- Inboard half of the right aileron; it also takes the servo's drive and locates the whole aileron along its hinge.
- Datum: the hinge line, with x outward from the wing's kink.
- Fixed trailing edge ends at x 487. The outboard half starts at x 865, with a 6.0 mm nose radius, and is joined by a splice that goes 15 mm into each half.
- Wing brackets, 3 mm wide with 3.5 mm radius ends, start at x 545 and 770. A 2 mm hinge wire runs through everything.
- Trailing edge: 45 mm aft and 3 mm below the hinge.
- Pushrod: M3 screw, 20 mm below the hinge, against a face at x 640.
- Travel 20° up, 15° down. A stalled servo gives 1.1 N m.
- Over 50 K the part grows about 1.1 mm against the wing between the brackets.
- 12 a year.

A light surface with hinge knuckles and a horn in one piece calls for sintered nylon: no tool, and no joint between horn and skin. The body runs from x 491 to 865, hollow with 1 mm walls and open at both ends, so the powder comes out and the splice goes in.

The nose is round about the hinge, 6.7 mm in radius at the root and 6.0 at the joint, so the gap to the wing stays the same as it turns.

At each bracket the nose is notched, with a 7 mm knuckle on each side. At x 770 the play is 0.3 mm a side, which locates the aileron. At 545 it is 3 mm, which swallows the 1.1 mm of growth. Bores are 2.3 mm with 6 mm funnels, because the wire has to find each one blind.

The horn is 3 mm thick. At stall it takes 1.1 / 0.02 = 55 N, so the nose is solid where it grows out.

The model, in FreeCAD:

```python
"""Aileron root right. The origin is on the hinge line at the wing's kink, y aft and z up; outward is -x, so the brief's x are negative in the result."""

import FreeCAD as App
import Part
from FreeCAD import Vector
from math import atan2, degrees, sqrt

SLIDE = 0.3
RIB_T = 3
ROOT_X, HALF_SPAN = 130, 1875
CHORD, TIP_CHORD, CAMBER, ROOT_THICK, TIP_THICK = 255, 115, 0.025, 0.15, 0.13
INNER_L = 447
KINK_W = 6
OUTER_L = 1240
EDGE = 1.2
TIP_L = HALF_SPAN - ROOT_X - INNER_L - KINK_W - OUTER_L
AILERON_HINGE = (210, 3)
AILERON_R = (6.7, 5.3)
AILERON_GAP = 4
AILERON_FROM = 487
AILERON_JOINT = 865
AILERON_X = (AILERON_FROM + AILERON_GAP, OUTER_L - AILERON_GAP)
AILERON_LUGS = (545, 770)
LUG_FLOAT = 3
KNUCKLE_L = 7
FUNNEL = (6, 4)
LUG_R = 3.5
WIRE_D = 2
AILERON_HORN_X = 640
LINK_L = 55
ARM_R = 20
ARM_T = 3
THIN_T = 10
HATCH_X = (-52, 13)
HATCH_T = 1
EX = Vector(1, 0, 0)
FAR = 3000

# Each foil is its nose, chord, thickness and camber
ROOT_FOIL = (0, CHORD, ROOT_THICK, CAMBER)
TIP_FOIL = (CHORD - TIP_CHORD, TIP_CHORD, TIP_THICK, CAMBER)
LAST_FOIL = tuple(a + (b - a) * OUTER_L / (OUTER_L + TIP_L) for a, b in zip(ROOT_FOIL, TIP_FOIL))
OUTER_END = AILERON_HINGE[0] - 5  # the y at which the panel's skins stop


def block(xs, y):
    """A box between two x that reaches aft to y."""
    a, b = xs
    return Part.makeBox(b - a, FAR + y, 2 * FAR, Vector(a, -FAR, -FAR))


def ordinate(foil, side, u):
    """A point of a NACA four-digit section with a blunt trailing edge; u is the root of the share of the chord."""
    nose, chord, thick, camber = foil
    s = u * u
    half = 5 * thick * chord * (0.2969 * u - 0.126 * s - 0.3516 * s ** 2 + 0.2843 * s ** 3 - 0.1036 * s ** 4) + s * EDGE / 2
    mean = camber * chord * (1 - ((s - 0.4) / (0.4 if s < 0.4 else 0.6)) ** 2)
    return Vector(0, nose + s * chord, mean + side * half)


def foil_side(foil, side, end, count=16):
    """Points of the upper (1) or lower (-1) surface from the nose to y = end."""
    last = sqrt((end - foil[0]) / foil[1])
    return [ordinate(foil, side, last * (k / count) ** 1.25) for k in range(count + 1)]


def height(side, x, y):
    """The z of the outer panel's surface over a point of its plan."""
    share = x / OUTER_L
    points = [a + (b - a) * share for a, b in zip(foil_side(ROOT_FOIL, side, OUTER_END), foil_side(LAST_FOIL, side, OUTER_END))]
    a, b = next((a, b) for a, b in zip(points, points[1:]) if b.y >= y - 1e-6)
    return a.z + (b.z - a.z) * (y - a.y) / (b.y - a.y)


def funnels(xs, d, deep):
    """The hinge wire's hole between two x, with a lead-in at each end."""
    (a, b), r = xs, (WIRE_D + SLIDE) / 2
    points = [(a, 0), (a, d / 2), (a + deep, r), (b - deep, r), (b, d / 2), (b, 0), (a, 0)]
    profile = Part.Face(Part.makePolygon([Vector(x, y, 0) for x, y in points]))
    return profile.revolve(Vector(0, 0, 0), EX, 360)


def paddle_section(x, r, tail, drop, wall=0):
    share = (r - wall - 0.5) / (r - EDGE / 2) if wall else 1
    r, edge = r - wall, 0.5 if wall else EDGE / 2
    corners = [Vector(x, 0, -r), Vector(x, tail * share, drop * share - edge),
               Vector(x, tail * share, drop * share + edge), Vector(x, 0, r)]
    nose = Part.Arc(corners[-1], Vector(x, -r, 0), corners[0]).toShape()
    return Part.Wire([nose] + [Part.makeLine(a, b) for a, b in zip(corners, corners[1:])])


def make_horn():
    """The aileron's horn, square to its pushrod, and the hole for the pushrod's end."""
    # The servo lies flat on its hatch, one pushrod from the hinge
    servo_z = height(-1, AILERON_HORN_X + sum(HATCH_X) / 2, AILERON_HINGE[0] - LINK_L) + THIN_T / 2 + HATCH_T + 0.3
    rise = (AILERON_HINGE[1] - servo_z) / LINK_L
    run = sqrt(1 - rise ** 2)

    # y along the arm, z along the pushrod
    local = App.Placement(Vector(AILERON_HORN_X, 0, 0), App.Rotation(EX, degrees(atan2(-run, rise))))
    foot = (16 * rise + 1.5, 16 * run)
    points = [local.multVec(Vector(0, y, z)) for y, z in [(1.5, -2), (ARM_R, -4), (ARM_R, 4), foot]]
    arm = Part.Face(Part.makePolygon(points + points[:1])).extrude(EX * -ARM_T)

    eye = local.multVec(Vector(-ARM_T, ARM_R, 0))
    arm = arm.fuse(Part.makeCylinder(8 / 2, ARM_T, eye, EX)).removeSplitter()
    hole = Part.makeCylinder(3.2 / 2, ARM_T + 2, eye - EX, EX)
    return arm, hole


def paddle(rows, lugs, lug_r):
    """A hollow control surface through rows of (x, nose radius, chord, drop), with a knuckle at each lug and a horn for its linkage.
    lugs gives each lug's x and its end play."""
    outer = Part.makeLoft([paddle_section(*row) for row in rows], True, True)
    first, last = rows
    room = Part.makeLoft([paddle_section(first[0] - 0.5, *first[1:], 1), paddle_section(last[0] + 0.5, *last[1:], 1)], True, True)
    for x, play in lugs:
        room = room.cut(block((x - play - KNUCKLE_L, x + RIB_T + play + KNUCKLE_L), lug_r + 3))
    horn_xs = (AILERON_HORN_X - 9, AILERON_HORN_X + 6)
    room = room.cut(block(horn_xs, 9))

    arm, hole = make_horn()
    body = outer.cut(room).fuse(arm).removeSplitter()
    body = body.cut(hole).cut(funnels(horn_xs, *FUNNEL))
    for x, play in lugs:
        body = body.cut(block((x - play, x + RIB_T + play), lug_r + 1))
        body = body.cut(funnels((x - play - KNUCKLE_L, x + RIB_T + play + KNUCKLE_L), *FUNNEL))
    return body


def floating(lugs, locating, play=LUG_FLOAT):
    return [(x, SLIDE if x == locating else play) for x in lugs]


def aileron_row(x):
    return x, AILERON_R[0] + (AILERON_R[1] - AILERON_R[0]) * (x - AILERON_X[0]) / (AILERON_X[1] - AILERON_X[0]), CHORD - AILERON_HINGE[0], -AILERON_HINGE[1]


def make_aileron_root_left():
    return paddle([aileron_row(AILERON_X[0]), aileron_row(AILERON_JOINT)],
                  floating(AILERON_LUGS, AILERON_LUGS[1]), LUG_R)


part = make_aileron_root_left()

result = part.mirror(Vector(0, 0, 0), EX)
Part.show(result)
```
